- Ties a claw's servo to the arm of a toy robot, and carries the claw's fixed jaw on top.
- Datum: the claw servo's upright output axis, and its base. The case is 11.2 mm wide, centred on the axis, and reaches 16.9 mm behind it.
- On the body side, 0.5 mm off the case, stands a metal strip 1.5 mm thick, from 1 to 14 mm above the base. A horn arm 1.4 mm thick lies on its far face, from 9.5 mm behind the axis backwards. The heads of its screws stand 1.3 mm proud of it, the nearest 13.4 mm behind the axis.
- The horn's boss, 6.4 mm in diameter, turns on the axis and rises 27.5 mm above the base.
- The moving jaw's round end, 5.6 mm in radius, turns there too. Its stem, 11.2 mm wide, points forward and swings 45° each way; keep clear of it.
- The fixed jaw's underside lies 29.5 mm above the base; its stem is 12 mm wide.
- A pinch pushes that jaw sideways with 2.3 N, 52 mm ahead of the axis.
- Dry rooms, 400 a year.

A closed band goes round servo and strip and gives the jaw a flat top. Corrugated card, 1.5 mm thick, is cut flat and folded three times, with 1.5 mm inside radius. The fourth corner butts with 0.1 mm of air and is closed with masking tape.

The inside width follows the stack: 0.5 mm tape, 11.2 mm servo, 0.5 mm tape, 1.5 mm strip, and 1.5 mm for the horn's arm with its clearance. That makes 15.2 mm. The outer wall then stands 6.1 mm from the axis, and the moving jaw's end turns past it with 0.5 mm to spare.

Inside height is 28.5 mm, including 0.5 mm of tape under the servo. The top passes 0.5 mm over the horn's boss.

The band is 11 mm wide and its front edge is 2 mm behind the axis, just clear of the swinging jaw. Its back edge stops 0.4 mm short of the horn's screw heads. Whether card and tape stand the full pinch has to be tested.

The part in CadQuery (millimetres):

```python
"""Strap. A band round the gripper servo, stuck to its side, its base and the arm strip; the fixed jaw is glued on it. Origin on its top, 29.5 mm above the servo's base and 7.5 mm behind its output axis, x outward."""

import cadquery as cq

CARD = 1.5  # E-flute corrugated card, drawn without its flutes
CARD_R = 1.5  # inside radius of a fold, over a former
SEAM = 0.1  # air where a cut edge meets another panel
STRIP_T = 1.5
PAD = 0.5
SERVO_W = 11.2
SERVO_DOWN, SERVO_UP = 14.5, 4.5
COLLAR_H = 3.2
COLLAR_TOP = SERVO_UP + COLLAR_H
SPLINE_H = 2.8
SPLINE_TOP = COLLAR_TOP + SPLINE_H
HORN_T = 1.4
HORN_FACE = SPLINE_TOP + 1
SHOULDER_X = 33.5
ARM_STRIP_X = SHOULDER_X + HORN_FACE
GRIP_X = ARM_STRIP_X + STRIP_T + PAD + SERVO_W / 2
GRIP_Z = 7
STRAP_W = 11
STRAP_TOP = 22
STRAP_IN = ARM_STRIP_X - HORN_T - SEAM - CARD - GRIP_X  # its outer faces, from the gripper's axis
STRAP_OUT = SERVO_W / 2 + PAD + CARD
STRAP_H = STRAP_TOP - GRIP_Z + SERVO_DOWN + PAD + CARD


def folded_block(x0, x1, z0, z1, r):
    """A block as wide as the strap, rounded at its three folds and sharp at the seam, low on the +x side."""
    return (
        cq.Workplane("XY", origin=(x0, 0, z0))
        .box(x1 - x0, STRAP_W, z1 - z0, centered=(False, True, False))
        .edges("|Y and (>Z or <X)")
        .fillet(r)
    )


inside = folded_block(STRAP_IN + CARD, STRAP_OUT - CARD, -STRAP_H + CARD, -CARD, CARD_R)
seam = cq.Workplane("XY", origin=(STRAP_OUT - CARD - SEAM, 0, -STRAP_H)).box(
    SEAM, STRAP_W, 2 * CARD, centered=(False, True, False)
)

strap = folded_block(STRAP_IN, STRAP_OUT, -STRAP_H, 0, CARD_R + CARD).cut(inside).cut(seam)

result = strap
```
